Design the upper half of a hollow pan handle. Datum: the pan's axis and the hob plane.

It meets the lower half along a seam, joined watertight. From 100 mm out, every 22.5 mm, the seam's height is 40.5, 52, 59, 63.5, 67.5, 71, 74, 76.5, 77.5 and 76.5 mm; its width is 25, 25, 25.5, 26, 26.5, 27, 27, 27, 27.5 and 28 mm. It then droops 6° for 12 mm and ends in a half circle round a 16 mm hanging hole.

The root meets a bracket face of 106.5 mm radius whose top edge is 54 mm up. The pan's lip, 108 mm out, has its underside at 56.5 mm; stay below it there.

The hand presses down with 100 N, 212 mm out, and the thumb wants a rest near the pan. The root reaches 100 °C, yet the middle must stay holdable. Quantity: 50,000 a year.

Strength and a cool middle both suit a thin steel shell: stainless 304, 1.2 mm, blanked, formed, pierced and trimmed, then welded and polished.

The half rises 9 to 10 mm above the seam along most of the hand's length and flattens to 2.75 mm at the tip, so a hook passes easily. With a lower half of equal depth, the root's section modulus is about 386 mm³. 100 N at 106 mm gives 27 MPa, far below yield.

Little steel means little heat: the excess fades over about 42 mm, which leaves the middle near 31 °C. Bare steel held for a minute can burn from about 51 °C, and a thumb rest centred 136 mm out would be near 62 °C, some 11 °C too hot. So the rest, a shallow dish of 70 mm radius, is centred 170 mm out. Its edge towards the pan, some 15 mm nearer, is 48.5 mm from the root, where the same fade leaves about 49 °C, and its centre is near 42 °C; this still needs a test.

The sides round over almost down to the seam, where a short straight land gives the weld a square edge. The edge of the hanging hole is plunged down to the seam, so the hollow can be welded shut there too.

CAD program (CadQuery, mm):

```python
"""Grip top."""

import math

import cadquery as cq

MOUTH_D = 202
PAN_H = 59
PAN_T = 2.5
WALL_R = MOUTH_D / 2 + PAN_T
BRACKET_T = 3
GRIP_T, GRIP_X, GRIP_STEP = 1.2, 100, 22.5
GRIP = [(40.5, 25, 18), (52, 25, 19), (59, 25.5, 19.5), (63.5, 26, 20), (67.5, 26.5, 20),
        (71, 27, 19.5), (74, 27, 18), (76.5, 27, 14.5), (77.5, 27.5, 9), (76.5, 28, 5.5)]
EYE_D, EYE_RUN, EYE_DROOP = 16, 12, 6
WELD_GAP, SEAM_LAND = 0.15, 0.25  # root gap of the butt welds, and the straight wall beside it
THUMB_X, THUMB_Z, THUMB_TILT, THUMB_R = 170, 72.2, 11, 70  # floor of the thumb rest, far enough out to stay holdable


def grip_planes():
    """The planes of the grip's sections, y up; the last leans with the drooping tip."""
    planes = [cq.Plane((GRIP_X + k * GRIP_STEP, 0, row[0]), (0, 1, 0), (1, 0, 0)) for k, row in enumerate(GRIP)]
    return [*planes[:-1], planes[-1].rotated((EYE_DROOP, 0, 0))]


def grip_body(inset, past):
    """The top half of the grip, inset from its skin and run on past the seam."""
    planes = grip_planes()
    tip = planes[-1]
    eye = cq.Plane(tip.toWorldCoords((0, 0, EYE_RUN)), tip.xDir, tip.zDir)
    sections = []
    for plane, (_, width, depth) in zip(planes, GRIP):
        half, top, corner = width / 2 - inset, depth / 2 - inset, depth / 2 - inset - SEAM_LAND
        sections.append(
            cq.Workplane(plane)
            .moveTo(half, -past)
            .lineTo(half, SEAM_LAND)
            .tangentArcPoint((half - corner, top), relative=False)
            .lineTo(corner - half, top)
            .tangentArcPoint((-half, SEAM_LAND), relative=False)
            .lineTo(-half, -past)
            .close()
        )
    body = cq.Workplane(obj=cq.Solid.makeLoft([section.val() for section in sections]))
    body = body.union(sections[-1].extrude(EYE_RUN))
    body = body.union(
        cq.Workplane(eye)
        .moveTo(0, -past)
        .lineTo(-half, -past)
        .lineTo(-half, SEAM_LAND)
        .tangentArcPoint((corner - half, top), relative=False)
        .lineTo(0, top)
        .close()
        .revolve(180, (0, 0, 0), (0, 1, 0))
    )
    # Hanging hole, its edge plunged to the seam
    r = EYE_D / 2 + inset
    body = body.cut(
        cq.Workplane(eye)
        .moveTo(0, -past - 1)
        .lineTo(r, -past - 1)
        .lineTo(r, SEAM_LAND)
        .tangentArcPoint((r + corner, top), relative=False)
        .lineTo(r + corner + 0.1, top)
        .lineTo(r + corner + 0.1, depth)
        .lineTo(0, depth)
        .close()
        .revolve(360, (0, 0, 0), (0, 1, 0))
    )
    tilt = math.radians(THUMB_TILT)
    centre = (THUMB_X - THUMB_R * math.sin(tilt), 0, THUMB_Z + THUMB_R * math.cos(tilt))
    return body.cut(cq.Workplane("XZ", origin=centre).sphere(THUMB_R + inset))


skin, room = grip_body(0, -WELD_GAP / 2), grip_body(GRIP_T, 1)
shell = skin.cut(room).cut(cq.Workplane("XY").cylinder(4 * PAN_H, WALL_R + BRACKET_T))

result = shell
```
